Squeezed 8 mm into a pipette's handle, this trigger strips eight tips through two steel cranks in the foot. From the throat's mid-plane, x back along the squeeze and y up the handle, the cranks' forks lie 4.45 to 5.95 mm to each side, with 4.2 mm slots at x −57, y −5.9; the handle's opening is 17 mm wide up to y 39.2; the foot's skin fills y −2.2 to 0 ahead of x −4.2; foot ribs beside a 12.2 mm wide comb guide it between y −12.85 and −2.85 at x −60 to −50, and from below at y −13.65 behind x 6; two more ribs, 15.8 mm apart at x −60 to −46 and y −7.2 to −6, keep it from spreading off the forks; ribs at x 9.5, above y 13, end the squeeze; and a return spring of 5.8 mm bore starts at x −10.6, y 19. It takes 35 N from fingers at y 32, ethanol wipes and a 1 m drop, and we need 3,000 a year.

Fingers at y 32 push 38 mm above the forks, and 35 x 38 = 1,330 N mm tips the trigger. Two legs, 70 mm long, therefore run under the foot's skin and bear on its ribs about 60 mm apart, with 22 N at each end. At their roots, 1.4 mm thick and 10.7 mm tall, that gives 22 x 46 / 53 = 19 MPa. A 4 mm peg inside each leg presses its fork with 17.5 / (4 x 1.5) = 2.9 MPa.

The hollow front's side walls end at x 1.5, so they meet the stop ribs after 8 mm. Below y 12 they widen into gussets, which pass under those ribs to the legs. At x −4 the legs' roots catch on the foot's skin and stop the return.

It is injection moulded in acetal, which slides easily on ribs and steel. The mould opens along the squeeze, so the sides taper by 0.55° toward the front. Between the legs it parts at the pegs' middle.

CAD program (build123d, mm):

```python
"""Ejector."""

from math import cos, radians, sin, tan
from build123d import *

DRAFT = 0.7
PLAY = 0.2
LEAN = 19.5
THROAT_X = 78.5
KINK = 44
HALF = 14.5
EJECTOR_NOSE, EJECTOR_HALF, EJECTOR_TOP, EJECTOR_LIP = -13, 8.3, 39, -21.5
EJECTOR_TRAVEL, LEG_FRONT, LEG_ROOT, LEG_BACK, LEG_TOP, LEG_BOTTOM, LEG_T, PEG_D, GUSSET = 8, -60.5, -4, 9.5, -2.55, -13.3, 1.4, 4, 12
LEVER_AT = (34, 10.8)
LEVER_ARM = 10.5
LEVER_Z = 4.45
STOP_X = 9.5
EJECTOR_SPRING = dict(y=19, start=-10.6, outer=7, wire=0.6, coils=8, free=27.5)


def frame(x, y, angle):
    return Plane((x, y, 0), x_dir=(cos(radians(angle)), sin(radians(angle)), 0), z_dir=(0, 0, 1))


FOOT = Plane.XY
HANDLE = frame(THROAT_X, KINK, LEAN)
PEG = tuple(HANDLE.to_local_coords(Vector(LEVER_AT)) + Vector(-EJECTOR_TRAVEL / 2, LEVER_ARM))[:2]


def level(y, plane=FOOT, x=0):
    """A plane square to the y axis of another."""
    return Plane(plane.from_local_coords((x, y, 0)), x_dir=plane.x_dir, z_dir=plane.y_dir)


def prism(points, z0, z1, taper=0, plane=FOOT):
    """A polygon, or a rectangle by two corners, from z0 to z1; it narrows by taper."""
    if len(points) == 4 and not isinstance(points[0], (tuple, Vector)):
        x0, y0, x1, y1 = points
        points = [(x0, y0), (x1, y0), (x1, y1), (x0, y1)]
    with BuildPart() as body:
        with BuildSketch(plane.offset(z0)):
            Polygon(*points, align=None)
        extrude(amount=abs(z1 - z0), dir=plane.z_dir * (z1 - z0), taper=taper)
    return body.part


def post(x, y, d, z0, z1, taper=0, plane=FOOT):
    with BuildPart() as body:
        with BuildSketch(plane.offset(z0)), Locations((x, y)):
            Circle(d / 2)
        extrude(amount=abs(z1 - z0), dir=plane.z_dir * (z1 - z0), taper=taper)
    return body.part


def both_sides(half):
    return [half, half.mirror(Plane.XY)]


def channel(rows, half, crown, corner=0, ends=(0, 0), back=10):
    """A trigger's body between two sections (y, nose): a crowned front, and sides and ends that widen toward the back. corner and ends are radii."""
    with BuildPart() as body:
        for (y, nose), tilt in zip(rows, (-DRAFT, DRAFT)):
            side = half - (back - nose - crown) * tan(radians(0.55))
            with BuildSketch(level(0, frame(0, y, tilt))) as section:
                with BuildLine():
                    ThreePointArc((nose + crown, side), (nose, 0), (nose + crown, -side))
                    Polyline((nose + crown, -side), (back, -half), (back, half), (nose + crown, side))
                make_face()
                if corner:
                    fillet(section.vertices().group_by(Axis.X)[0], corner)
        loft(ruled=True)
        for i, radius in zip((0, -1), ends):
            if radius:
                fillet(body.faces().sort_by(Axis.Y)[i].edges().sort_by(Axis.X)[:-1], radius)
    return body.part


def spring_seat(spring):
    plane, start, pip = Plane((0, spring["y"], 0), z_dir=(1, 0, 0)), spring["start"], spring["outer"] - 2 * spring["wire"] - 0.3
    with BuildPart() as seat:
        add([post(0, 0, spring["outer"] + 0.2, start, start - 1.4, plane=plane), post(0, 0, pip, start, start + 2, 5, plane)])
        add(post(0, 0, pip - 2, start + 3, start - 2, 1, plane), mode=Mode.SUBTRACT)
    return seat.part


EJECTOR_BACK = [(LEG_BACK, -20), (LEG_BACK, 2), (STOP_X - EJECTOR_TRAVEL, GUSSET), (STOP_X - EJECTOR_TRAVEL, 50)]
LEG_EDGE = [(LEG_ROOT, LEG_TOP), (LEG_FRONT, LEG_TOP - 0.6)]

inner = EJECTOR_HALF - LEG_T
with BuildPart() as ejector:
    add(channel([(1, EJECTOR_NOSE), (EJECTOR_TOP, EJECTOR_NOSE)], EJECTOR_HALF, 2.8))
    fillet(ejector.faces().sort_by(Axis.Y)[-1].edges().sort_by(Axis.X)[0], 2)
    add([channel([(-2, EJECTOR_LIP), (2.2, EJECTOR_LIP)], EJECTOR_HALF, 4.5), channel([(LEG_BOTTOM, LEG_FRONT - 5), (-0.5, LEG_FRONT - 5)], EJECTOR_HALF, 1)])
    add([channel([(1.8, EJECTOR_NOSE + 1.6), (EJECTOR_TOP - 1.6, EJECTOR_NOSE + 1.6)], inner, 2, 1, (0, 0.8)), channel([(LEG_BOTTOM - 2, LEG_FRONT - 10), (PLAY, LEG_FRONT - 10)], inner, 1)], mode=Mode.SUBTRACT)
    add(channel([(0, LEG_ROOT), (3, LEG_ROOT)], inner, 0.1), mode=Mode.SUBTRACT)
    add(prism([(-25, PLAY + 0.25), (LEG_ROOT, PLAY), *LEG_EDGE, (LEG_FRONT, -20), *EJECTOR_BACK, (-25, 50)], -HALF, HALF), mode=Mode.INTERSECT)
    add([*both_sides(post(*PEG, PEG_D, LEVER_Z - 0.4, inner + 0.3)), spring_seat(EJECTOR_SPRING)])

result = ejector.part
```
